Between a pump's impeller and its motor, a sleeve must keep hot water off the carbon steel shaft and carry the rubber bellows of a 1 1/4 in shaft seal. Counting from the shaft's shoulder, which is 29.36 mm across, the shaft measures 25.37 mm for 16 mm and 22.2 mm beyond. The impeller's hub begins at 44.5 mm with a 29 mm socket, whose floor at 55 mm clamps the sleeve against the shoulder with 7.9 kN. A 4.76 mm key reaches back to 51.3 mm and should turn the sleeve with the shaft. The bellows grips a 31.75 mm diameter from 20 to 30 mm, and O-rings of 25 x 1.5 mm on the shaft and 26 x 1.5 mm in the socket do the sealing. Water reaches 105 °C and 12 bar; yearly quantity 3,000.

Water touches the sleeve instead of the shaft, so it is phosphor bronze, which doesn't rust under the bellows. It is turned from tube, and the seal's seat, the bores and the inner groove are cut in one chucking so that the seal runs true.

The sleeve is 55 mm long. Its 31.75 mm body stops at 44.2 mm, 0.3 mm short of the hub, so the clamp passes only through the 28.9 mm spigot to the socket's floor. The weakest ring, under the spigot's groove, carries 7,900 / (π/4 × (26.7² − 22.3²)) = 47 MPa when cold, and about twice that at 105 °C.

The bore is 25.4 mm for the first 17 mm, where it locates on the shaft, and 22.3 mm beyond. One O-ring sits in a groove inside it, the other on the spigot, and they close both ways to the shaft.

A slot 4.9 mm wide and 4.2 mm deep takes the last 3.7 mm of the key. It ends 1.5 mm before the O-ring's groove, so it doesn't open a leak.

The model, in OpenSCAD:

```openscad
// Shaft sleeve.

$fn = 96;
eps = 0.01;

MOTOR_FACE = -105;
HUB_NOSE = -25.5;  // a step of the sleeve's diameter, which centres the seal's spring retainer
HUB_SOCKET = 29;
HUB_SOCKET_PLAY = 0.1;
SLEEVE_STOP = -15;
HUB_GROOVE = [26.7, 2];  // root diameter, width
HUB_SPIGOT_D = HUB_SOCKET - HUB_SOCKET_PLAY;
SLEEVE_STEP = 51;
SLEEVE_BORE = 25.4;
SLEEVE_SHOULDER = 35;
SLEEVE_D = 31.75;
SLEEVE_FRONT_BORE = 22.3;
SLEEVE_MOUTH = 0.4;
SLEEVE_NOSE = [0.3, 1];
SLEEVE_SEAT_LONG = SLEEVE_STEP - SLEEVE_SHOULDER + 1;
SLEEVE_SLOT = 4.9;  // through the spigot's wall, short of the O-ring's groove
SLEEVE_SLOT_DEEP = 4.2;
SLEEVE_END = SLEEVE_STOP - MOTOR_FACE - SLEEVE_SHOULDER;
SLEEVE_SPIGOT_LONG = SLEEVE_STOP - HUB_NOSE + 0.3;  // its shoulder clears the hub's nose
SLEEVE_LONG = SLEEVE_END - SLEEVE_SPIGOT_LONG;
SLEEVE_GROOVE_AT = SLEEVE_END - 6.7;
ORING_AT = 8;
ORING_GROOVE_D = 27.7;
ORING_GROOVE = 2;

seat = SLEEVE_BORE / 2;
bore = SLEEVE_FRONT_BORE / 2;
outside = SLEEVE_D / 2;

// The room of an O-ring's groove round a spigot, about its middle.
module oring_groove(root, wide) {
    difference() {
        cylinder(r = root / 2 + wide, h = wide, center = true);
        cylinder(r = root / 2, h = wide + 2 * eps, center = true);
    }
}

module sleeve() {
    difference() {
        rotate_extrude()
            polygon([
                [seat + SLEEVE_MOUTH, 0],
                [outside, 0],
                [outside, SLEEVE_LONG - SLEEVE_NOSE[1]],
                [outside - SLEEVE_NOSE[0], SLEEVE_LONG],
                [HUB_SPIGOT_D / 2, SLEEVE_LONG],
                [HUB_SPIGOT_D / 2, SLEEVE_END - SLEEVE_MOUTH],
                [HUB_SPIGOT_D / 2 - SLEEVE_MOUTH, SLEEVE_END],
                [bore, SLEEVE_END],
                [bore, SLEEVE_SEAT_LONG],
                [seat, SLEEVE_SEAT_LONG],
                [seat, SLEEVE_MOUTH]
            ]);

        // O-ring groove
        translate([0, 0, ORING_AT])
            cylinder(d = ORING_GROOVE_D, h = ORING_GROOVE, center = true);

        translate([0, 0, SLEEVE_GROOVE_AT])
            oring_groove(HUB_GROOVE[0], HUB_GROOVE[1]);

        // slot for the key's end
        translate([-SLEEVE_SLOT / 2, 0, SLEEVE_END - SLEEVE_SLOT_DEEP])
            cube([SLEEVE_SLOT, outside, SLEEVE_SLOT_DEEP + eps]);
    }
}

sleeve();
```
